The flat top of a survey drone's tail is a short panel between two corner pieces, and its covering has an upper and a lower half. The corner pieces set the outside: a symmetrical wing section of 230 mm chord, 26 mm thick at 30% of the chord and 2 mm thick at the trailing edge. They stand 247 mm apart. Inside, a 16 mm spar runs 52 mm behind the leading edge, with a 2 mm rib at each end and one in the middle. A glass tape will back the leading edge's seam. At 25 m/s the whole panel lifts up to about 17 N. It sees sun and rain. Each aircraft takes two halves, 240 a year.

The spar carries the panel, so the skin only holds the section's shape between ribs about 122 mm apart, under 17 N in all. I form it from polycarbonate to a 0.7 mm wall and paint it against the sun. Laminating 240 small halves a year would cost far more hand work for a few grams.

The section is symmetrical and the panel has no taper. Split along the chord plane, upper and lower halves are therefore the same part from one tool. Each half is widest at its rim, so it lifts off the tool.

The wall is a little thicker round the leading edge, where the two halves meet and are taped. The last 78 mm of the section are straight, and at the trailing edge each half ends 1 mm high with a small bevel. The ends are cut square to butt against the corner pieces. There are no openings.

The model, in CadQuery:

```python
"""Tailplane skin."""

import math
import cadquery as cq

SEAM = 0.08  # half the glue line between two shell halves
BOND = 0.12  # glue gap between a shell and its ribs or frames
SKIRT = 6  # a shell's room runs on past its rim by this
NOSE_WALL = 1.25
EDGE, EDGE_BEVEL = 1.0, (1.0, 0.8)  # half the trailing edge's thickness; where its bevel starts, and its length
WEDGE = 78  # the last part of every section is straight
CREST_AT = 0.3
BOOM_X = 630
BOOM_Z = 408
TAIL_CHORD = 230
TAIL_Z = 860
TAIL_SLOPE = 44
TAIL_CREST, TAIL_RAKE, TAIL_SKIN = 13, 0.1, 0.7
KNUCKLE_R, KNUCKLE_LEG = 60, 14


def sin(degrees):
    return math.sin(math.radians(degrees))


def cos(degrees):
    return math.cos(math.radians(degrees))


def tan(degrees):
    return math.tan(math.radians(degrees))


def steps(a, b, count):
    return [a + (b - a) * k / count for k in range(count + 1)]


def blend(t, a, b, leaving=0.0, arriving=0.0):
    return (1 + 2 * t) * (1 - t) ** 2 * a + t * (1 - t) ** 2 * leaving + t * t * (3 - 2 * t) * b + t * t * (t - 1) * arriving


def foil(ahead, chord, crest, rake, edge):
    """Height of one face of a section, at a distance ahead of its trailing edge."""
    straight, peak = min(WEDGE, 0.36 * chord), (1 - CREST_AT) * chord
    if ahead <= straight:
        return edge + rake * ahead
    if ahead < peak:
        return blend((ahead - straight) / (peak - straight), edge + rake * straight, crest, rake * (peak - straight))
    s = max(1 - ahead / chord, 0)
    return crest * (2.969 * math.sqrt(s) - 1.26 * s - 3.516 * s ** 2 + 2.843 * s ** 3 - 1.015 * s ** 4)  # NACA four-digit nose


def foil_points(height, lead, trail, count=22):
    """From the leading to the trailing edge, closer together round the nose."""
    places = [lead + (trail - lead) * (1 - cos(a)) for a in steps(0, 90, count)]
    return [(y, max(height(y), SEAM)) for y in places]


def tail_height(y, wall=0.0):
    return foil(TAIL_CHORD - y, TAIL_CHORD - NOSE_WALL * wall, TAIL_CREST - wall, TAIL_RAKE, EDGE - wall)


def tail_half(length, wall=0.0):
    """Half a tail panel, centred along x; with a wall, the room in it."""
    points = foil_points(lambda y: tail_height(y, wall), NOSE_WALL * wall, TAIL_CHORD - (wall or EDGE_BEVEL[0]))
    first, last = points[0][0], points[-1][0]
    outline = (
        cq.Workplane("YZ")
        .workplane(offset=-length / 2)
        .spline(points, parameters=list(range(len(points))))
    )
    if wall:
        flare = 0.05 * SKIRT
        outline = outline.lineTo(last + flare, -SKIRT).lineTo(first - flare, -SKIRT)
    else:
        outline = outline.lineTo(last + EDGE_BEVEL[1], SEAM)
    return outline.close().extrude(length)


TAIL_RISE = (TAIL_Z - BOOM_Z) / sin(TAIL_SLOPE)
CORNER_X = BOOM_X - TAIL_RISE * cos(TAIL_SLOPE)
KNUCKLE_REACH = KNUCKLE_R * tan(TAIL_SLOPE / 2) + KNUCKLE_LEG
TOP_LENGTH = 2 * (CORNER_X - KNUCKLE_REACH - BOND)

length = TOP_LENGTH

result = tail_half(length).cut(tail_half(length + 2, TAIL_SKIN))
```
